One pinion is wanted for all four geared motors of a household robot.

- Shaft: 2 mm, with a flat 0.7 mm from its centre over the last 4.5 mm.
- It drives plastic gears of module 0.6, 20° pressure angle, with a profile shift of −0.35:
  - 48 teeth at 18 mm centres, 3.2 mm wide (two motors)
  - 52 teeth at 19.2 mm, 3.2 mm wide
  - 58 teeth at 21 mm, 2.9 mm wide
- Torque up to 0.03 N m, at up to 7,200 rpm.
- Greased, inside closed gear cases beside warm motors.
- 240,000 a year.

All three centre distances give the same answer: 12 teeth. So few teeth would be undercut at 20°, which takes a shift of about 0.30 to avoid. I use +0.35, which also balances the mating gears' −0.35 and keeps the centres standard.

The flat decides the material. 30 N mm on a flat 1.4 mm wide and 4.5 mm long presses one half of it with about 20 MPa on average, which acetal would creep under beside a warm motor. Sintered steel carries it easily.

At 240,000 a year the press forms teeth and D-shaped bore in one stroke, with no cutting. In return the section stays constant from end to end, with no hub or collar. The width of 4.5 mm uses the whole flat and exceeds that of the mating gears, for some axial tolerance. The bore is 0.015 mm larger all round, room for a film of adhesive.

The part in FreeCAD (millimetres):

```python
"""Motor pinion."""

import math
import FreeCAD as App
import Part
from FreeCAD import Vector

MODULE = 0.6
PINION_TEETH = 12
SHIFT = 0.35
BACKLASH = 0.1
PINION_W = 4.5


def polar(r, angle):
    return Vector(r * math.cos(math.radians(angle)), r * math.sin(math.radians(angle)), 0)


def teeth(module, count, shift=0.0):
    """Involute spur teeth of 20 degrees with fully rounded roots, one tooth on +x."""
    pitch = module * count / 2
    base, tip, root = pitch * math.cos(math.radians(20)), pitch + module * (1 + shift), pitch - module * (1.3 - shift)
    tip -= 0.08 * module * (shift > 0)
    involute = lambda r: math.tan(a := math.acos(base / r)) - a
    thick = module * (math.pi / 2 + 2 * shift * math.tan(math.radians(20))) - BACKLASH / 2
    half = lambda r: math.degrees(thick / (2 * pitch) + involute(pitch) - involute(max(r, base)))
    foot, step, edges = max(base, root + 0.35 * module), 360 / count, []
    radii = (foot, (foot + tip) / 2, tip)
    for turn in (k * step for k in range(count)):
        up, down = ([polar(r, turn + side * half(r)) for r in radii] for side in (-1, 1))
        edges += [Part.Arc(*up).toShape(), Part.LineSegment(up[2], down[2]).toShape(), Part.Arc(*down[::-1]).toShape()]
        edges.append(Part.Arc(down[0], polar(root, turn + step / 2), polar(foot, turn + step - half(foot))).toShape())
    return Part.Face(Part.Wire(edges))


SHAFT_D, SHAFT_FLAT, PINION_PLAY = 2, 0.7, 0.015


def d_shaft(grow=0.0):
    r, flat = SHAFT_D / 2 + grow, SHAFT_FLAT + grow
    y = math.sqrt(r**2 - flat**2)
    top, bottom = Vector(flat, y, 0), Vector(flat, -y, 0)
    arc = Part.Arc(top, Vector(-r, 0, 0), bottom).toShape()
    return Part.Face(Part.Wire([arc, Part.LineSegment(bottom, top).toShape()]))


def make_motor_pinion():
    gear = teeth(MODULE, PINION_TEETH, SHIFT).extrude(Vector(0, 0, PINION_W))
    return gear.cut(d_shaft(PINION_PLAY).extrude(Vector(0, 0, PINION_W)))


result = make_motor_pinion()
Part.show(result)
```
